All cables of a vehicle's drive unit end at one group of sockets on its fixed plate. This part carries them. Datum: plate's top z = 0, the panel's inner face x = 0, y along it.

- Plate: M6 threads at x = -33, y = ±24.
- Panel sockets, by thread: three Ø20 at y = -36, 0, 36, z = 71; two Ø16 at y = ±13, z = 45; one Ø28 at y = -38, z = 27; three Ø16 at y = -5, 19, 43, z = 21. Collars are 5 mm larger than the threads. Socket threads are 10 mm long and take a 3 mm nut.
- A cable clamp, 92 x 12 mm, lies against the inner face at z = 99, on M5 screws at y = ±23.
- Pushing in a plug takes up to 150 N at z = 71.
- Indoors, dust, vibration. 400 needed a year.

One bend makes this part: an upright panel and a foot that points inward to the plate's threads. Laser cutting gives nine socket holes for the price of one outline, so it is S235 sheet, cut, bent and painted.

The lowest row sets the width. Its collars span 108 mm, and 114 leaves about 3 mm at each side. The height of 105 mm ends level with the clamp's top.

The weakest section runs through that same row, where the holes leave only about 39 mm of steel. A plug pushed with 150 N at z = 71 gives 150 × 50 / (39 × 3² / 6) = about 128 MPa there. At 3 mm thick that is little more than half of the steel's yield, and the socket threads still have room for their nuts.

The nine socket holes are cut 0.4 mm larger than the threads, at Ø20.4, Ø16.4 and Ø28.4. Holes of just the threads' diameters would keep the sockets out, as the paint narrows them by 0.1 to 0.2 mm. This way at least 0.2 mm of play is left under the paint.

The foot is 44 mm long, 8 mm past the centres of its Ø6.6 holes. The bend has an inner radius of 3 mm, and the free corners are rounded to 4 mm for the hands that plug in.

The part in CadQuery (millimetres):

```python
"""Connector bracket. The upright's inner face lies at x = 0, the foot points inward."""

import cadquery as cq

CLEAR = {3: 3.4, 4: 4.5, 5: 5.5, 6: 6.6, 8: 9, 10: 11, 12: 13}
BRACKET_W = 114
BRACKET_H = 105
BRACKET_FOOT = 44
BRACKET_T = 3
BRACKET_BEND, BRACKET_CORNER, BRACKET_SCREW_X, BRACKET_SCREW_Y = 3, 4, -33, [-24, 24]
SOCKET_D = 20
SERVO_SOCKET_D = 28
SIGNAL_D = 16
SOCKET_PLAY = 0.4  # a socket's hole, over its thread; the paint takes up to half of it
PHASE_SOCKETS, LEAD_SOCKETS = [(-36, 71), (0, 71), (36, 71)], [(-13, 45), (13, 45)]  # the five sockets whose cables the clamp holds
SERVO_SOCKET, SIGNAL_SOCKETS = (-38, 27), [(-5, 21), (19, 21), (43, 21)]
CLAMP_Z = 99
CLAMP_SCREW_Y = [-23, 23]
BRACKET_HOLES = [(SOCKET_D + SOCKET_PLAY, PHASE_SOCKETS), (SERVO_SOCKET_D + SOCKET_PLAY, [SERVO_SOCKET]), (SIGNAL_D + SOCKET_PLAY, LEAD_SOCKETS + SIGNAL_SOCKETS), (CLEAR[5], [(y, CLAMP_Z) for y in CLAMP_SCREW_Y])]

toe = BRACKET_T - BRACKET_FOOT
bracket = (
    cq.Workplane("XZ")
    .polyline([(toe, 0), (BRACKET_T, 0), (BRACKET_T, BRACKET_H), (0, BRACKET_H), (0, BRACKET_T), (toe, BRACKET_T)])
    .close()
    .extrude(BRACKET_W / 2, both=True)
    .edges(cq.selectors.NearestToPointSelector((0, 0, BRACKET_T)))
    .fillet(BRACKET_BEND)
    .edges(cq.selectors.NearestToPointSelector((BRACKET_T, 0, 0)))
    .fillet(BRACKET_BEND + BRACKET_T)
    .edges("(|X and >Z) or (|Z and <X)")
    .fillet(BRACKET_CORNER)
)
bracket = bracket.cut(
    cq.Workplane("XY")
    .pushPoints([(BRACKET_SCREW_X, y) for y in BRACKET_SCREW_Y])
    .circle(CLEAR[6] / 2)
    .extrude(BRACKET_T)
)
for d, spots in BRACKET_HOLES:
    bracket = bracket.cut(cq.Workplane("YZ").pushPoints(spots).circle(d / 2).extrude(BRACKET_T))

result = bracket
```
